Four ball joints in a robot's levelling linkage need a pivot pin each. The pin is held at one end only; the other side must stay open, so that a rod can be taken off.

Measured from the joint's seat face:

- The ball lies on the face. It is 16 mm wide, with a 12 mm bore and flat sides 15 mm across.
- Below the face is a 12 mm seat, 16 mm deep, with an M6 thread beyond it. Two joints seat in one cast aluminium crank, one in a cast aluminium wrist, and one in a steel plate with a spacer. There the first 10 mm of the seat are in the spacer, a loose steel ring 28 mm across, and only 6 mm are in the plate.
- The rod acts across the pin at the ball's middle, 8 mm above the face. It brings 580 N in use, and 7.3 kN if the linkage runs onto its emergency stop.
- The joint must not work loose under reversing load.
- 1,200 a year.

I make the pin a headed sleeve with a 6.6 mm hole, so that an M6 screw passes through it and clamps head, ball and seat together. Under its 18 mm head it is 31 mm long: 16 through the ball and 15 into the seat. The last millimetre stays free, so the screw squeezes the ball and not the pin's end.

The shank is 11.97 mm, a slide fit that goes in by hand.

In use, 580 N × 8 mm bends it to only 30 MPa. At the steel plate the spacer makes the lever 18 mm, and the stress 68 MPa. On the emergency stop the pin alone would see about 380 MPa, near the limit for C45. The clamp helps: 9 kN at the ball's 7.5 mm edge resists 68 N m of tipping, against 58. But that puts the whole clamp on a sliver of the ball's rim, at over 500 MPa. Cast aluminium gives way first, so in the crank and the wrist the pin must carry part of the load. At the steel plate the load is 7.3 kN × 18 mm = 131 N m, which would put 860 MPa on the pin alone; there 9 kN at the spacer's 14 mm edge would resist 126. But mild steel gives way at an edge too: at 235 MPa the clamp needs a strip 3 mm wide, centred 12 mm out, and resists 108. The pin is only 5 mm deep in the plate and can take little of the other 23, so the screw is stretched until it pulls about 11 kN; an M6 of class 8.8 yields at 12.9. I would still change the pins and their screws after such a crash, and change the crank or the wrist too if its seat is dented.

All diameters are turned in one chucking, so the head is square to the shank.

The part in build123d (millimetres):

```python
"""Rod pin."""

import math
from types import SimpleNamespace as Sizes
from build123d import *

CLEAR = {3: 3.4, 4: 4.5, 5: 5.5, 6: 6.6, 8: 9, 10: 11, 12: 13.5, 14: 15.5, 16: 17.5}
LEAD_IN = 0.5
SHAFT_PLAY = 0.03
ROD_END = Sizes(bore=12, ball=22, width=16, eye=32, housing=12, length=50, shank=17.5, collar=22, thread=22)  # ISO 12240-4, series K, size 12
PIN = Sizes(head=18, head_length=3, seat=15, screw=6, thread=12)


def half_section(*points):
    """Radii and heights, to be revolved about z."""
    with BuildSketch(Plane.XZ) as profile:
        Polygon(*[p for p, q in zip(points, points[1:] + points[:1]) if math.dist(p, q) > 1e-6], align=None)
    return profile.sketch


def turned(*points):
    with BuildPart() as piece:
        revolve(half_section(*points), Axis.Z)
    return piece.part


def pin_section():
    """z = 0 is the underside of its head."""
    r, hole, length = (ROD_END.bore - SHAFT_PLAY) / 2, CLEAR[PIN.screw] / 2, ROD_END.width + PIN.seat
    return [(hole, -length), (r - LEAD_IN, -length), (r, LEAD_IN - length), (r, 0), (PIN.head / 2, 0), (PIN.head / 2, PIN.head_length - 0.5), (PIN.head / 2 - 0.5, PIN.head_length), (hole, PIN.head_length)]


result = turned(*pin_section())
```
